A pipe cutter's blade is pulled open by a light tension spring, and we need the post that holds each end of it. The same post goes in both places, so 200,000 a year.

Take the face under the post's head end as datum, and measure along its axis. In one place the post sits in a 3.0 mm hole through a hardened steel blade 2.5 mm thick; in the other, in a 3.0 mm hole through 2.3 mm of cast aluminium. In both, the spring's centreline is 5.1 mm from the datum. Its end loop is 0.4 mm wire, 3.2 mm inside, and pulls sideways with up to 4.6 N. It must not wander along the post, yet the user has to lift it off to change the blade.

Neighbours limit the post to 7 mm beyond the datum and 0.9 mm behind it. In the casting there is a 4.8 mm recess for the head.

With under 5 N on it, the post needs no hardening. Soft cold-heading steel C10C is headed in one blow, the neck and knurl are rolled, and the part is blackened.

The shank is 3.03 mm with a knurl under the head, for a press fit in both 3.0 mm holes. A 4.2 mm head, 0.6 mm high, sets the depth, so the neck comes to the right place without a gauge. It fits the 4.8 mm recess and the 0.9 mm limit.

The neck is centred at 5.1 mm, 0.9 mm wide and 2.45 mm in diameter. That is 0.29 mm deep, enough to hold 0.4 mm wire under tension but shallow enough to unhook. The loop's 3.2 mm inside passes over the 3.03 mm end. Total reach is 6.4 mm, and the shank's tip and the head's rim are chamfered.

The model, in CadQuery:

```python
"""Stud."""

import cadquery as cq

STUD_D, STUD_LONG, STUD_HEAD_D, STUD_HEAD_H = 3.03, 6.4, 4.2, 0.6  # knurled under the head
NECK_D, NECK_WIDE, NECK_AT = 2.45, 0.9, 5.1  # keeps the return spring beside the blade


def groove(d, top, wide):
    return cq.Workplane("XY").workplane(offset=top).circle(d).circle(d / 2).extrude(-wide)


stud = (
    cq.Workplane("XY")
    .circle(STUD_HEAD_D / 2)
    .extrude(STUD_HEAD_H)
    .faces("<Z")
    .workplane()
    .circle(STUD_D / 2)
    .extrude(STUD_LONG)
    .faces("<Z or >Z")
    .edges()
    .chamfer(0.25)
    .cut(groove(NECK_D, NECK_WIDE / 2 - NECK_AT, NECK_WIDE))
)

result = stud
```
